Background: a wet-and-dry blower of 250 W and 950 g stands upright on a robot's base plate and blows its exhaust down through it. It needs a housing that carries it by way of a rubber sleeve. Origin: the blower's axis on the plate's upper face.

- Plate: exhaust hole 64 mm; M4 threads on a 42 mm radius at 90, 210 and 330 degrees, screwed from above
- Rubber sleeve, pressed in: 105.6 mm across at its foot, 107.4 mm at 50 mm up
- Foam silencer: 74 mm across, 10 mm thick, lies under the blower and must not be sucked or blown out
- Intake hose bore: 25 mm; the exhaust should not throttle it
- An upright plate stands 59 mm from the axis
- Damp exhaust air; 4,000 a year

The casing is a plain cup, 112 mm across at the top and 56 mm high, which leaves 3 mm to the upright plate. It is moulded in PP, which damp air doesn't harm, with 2.5 mm walls.

The bore widens from 105 mm at the floor to 107 mm at the rim. That is the draft for the mould, and it follows the sleeve's taper with about 0.3 mm of squeeze on the radius. The blower is thus held by rubber alone.

The floor is also the exhaust grille. Three rings of slots, each 5 mm wide, end at a radius of 30 mm, inside the plate's hole. They open about 1,350 mm², 2.7 times the hose's 491 mm², and the bars between them hold the silencer.

Three 4.5 mm screw holes lie outside the silencer's edge, so it stays flat.

The part in FreeCAD (millimetres):

```python
"""Fan casing."""

import math
import FreeCAD as App
import Part
from FreeCAD import Vector

Z = Vector(0, 0, 1)
INNER_WALL = 2.5
CLEAR = {3: 3.4, 4: 4.5, 5: 5.5, 6: 6.6}  # clearance holes
FAN = Vector(88, -116, 0)
FAN_BOLT_R = 42


def polar(centre, radius, degrees):
    return centre + Vector(radius * math.cos(math.radians(degrees)), radius * math.sin(math.radians(degrees)), 0)


def sector(centre, inner, outer, start, end):
    """A part of a ring, between two angles."""
    near, far = ([polar(centre, r, a) for a in (start, (start + end) / 2, end)] for r in (inner, outer))
    return Part.Face(Part.Wire([
        Part.makeLine(near[0], far[0]),
        Part.Arc(*far).toShape(),
        Part.makeLine(far[2], near[2]),
        Part.Arc(*near[::-1]).toShape(),
    ]))


FAN_SCREWS = [polar(FAN, FAN_BOLT_R, a) for a in (90, 210, 330)]

profile = [(0, 0), (55, 0), (56, 56), (53.5, 56), (52.5, INNER_WALL), (0, INNER_WALL), (0, 0)]
casing = Part.Face(Part.makePolygon([Vector(x, 0, z) for x, z in profile])).revolve(Vector(0, 0, 0), Z, 360)
casing = casing.cut([sector(Vector(0, 0, 0), inner, inner + 5, a + 8, a + 52).extrude(Z * INNER_WALL) for inner in (9, 17, 25) for a in range(0, 360, 60)])  # exhaust grille
casing = casing.cut([Part.makeCylinder(CLEAR[4] / 2, INNER_WALL, p - FAN) for p in FAN_SCREWS])

result = casing.removeSplitter()
Part.show(result)
```
